A robot's lower body is a tall skin of two thin ABS halves, lowered over a central steel upright. At its top, this part ties the halves together and fixes them to the upright. The datum is the upright's axis.

- Skin: inside about 198.5 × 160.5 mm at its upper edge, an oval of exponent 2.3 whose halves lean in 3° from the side seams, slightly wider below; to be bonded all round.
- Support: a steel plate below, with M5 threads at (±58, ±24).
- Above: the 3 mm floor of a trim belt, clamped by the same 16 mm long screws, which also pass 5 mm of plate.
- The upright's top flange, 76 mm square, must pass through during assembly.
- Load: a guest's push of about 70 N at the waist.
- Dry indoor use.
- Quantity: 100 a year.

It bonds to ABS, so it is ABS too, and one adhesive suits the whole joint. A flat ring is quickest to cut from sheet.

The screws set the thickness: 16 mm, less 3 of belt and 5 of plate, leaves 8. That also gives a bond 8 mm high round the whole skin, far more than 70 N needs. The outline follows the skin's inside at its narrow upper edge, less 0.15 mm for adhesive.

The opening is 82 mm square with 8 mm corners, so the 76 mm flange passes with 3 mm on each side. At least 13 mm of material stays between it and the screw holes. Those holes are 6.6 mm for M5 screws, so the bonded skin can shift a little before it is clamped.

The part in OpenSCAD (millimetres):

```openscad
// Waist ring.

$fn = 96;

SKIRT_SIZE = [101.244, 82.299];  // half width and half depth of the skirt at the belt
SKIRT_FULLNESS = 2.3;
SEAM_DRAFT = 3;  // half shells lean in from their seam by so many degrees
SKIRT_WALL = 2.5;
GLUE = 0.15;
CLEAR_M6 = 6.6;
RING_T = 8;
WAIST_OPENING = 82;
OPENING_R = 8;
WAIST_BOLTS = [for (x = [-58, 58], y = [-24, 24]) [x, y]];

// A point of the unit oval of fullness n.
function oval(turn, n) =
    let (c = cos(turn), s = sin(turn))
    pow(pow(abs(c), n) + pow(abs(s), n), -1 / n) * [c, s];

// The outward direction of an oval of that size at point p of its unit oval.
function oval_normal(p, size, n) =
    let (d = [for (i = [0, 1]) sign(p[i]) * pow(abs(p[i]), n - 1) / size[i]])
    d / norm(d);

// A point of the skirt's outline, moved inward by inset, with draft from the seam.
function skin_point(turn, inset) =
    let (
        p = oval(turn, SKIRT_FULLNESS),
        normal = oval_normal(p, SKIRT_SIZE, SKIRT_FULLNESS),
        x = SKIRT_SIZE[0] * p[0],
        y = SKIRT_SIZE[1] * p[1]
    )
    [x - normal[0] * (inset + abs(y) * tan(SEAM_DRAFT)), y - normal[1] * inset];

// What the skirt leaves free at the belt, less the bond line.
module skirt_section() {
    polygon([for (turn = [0:359]) skin_point(turn, SKIRT_WALL + GLUE)]);
}

module waist_opening() {
    offset(r = OPENING_R)
        square(WAIST_OPENING - 2 * OPENING_R, center = true);
}

linear_extrude(height = RING_T)
    difference() {
        skirt_section();
        waist_opening();
        for (p = WAIST_BOLTS)
            translate(p)
                circle(d = CLEAR_M6);
    }
```
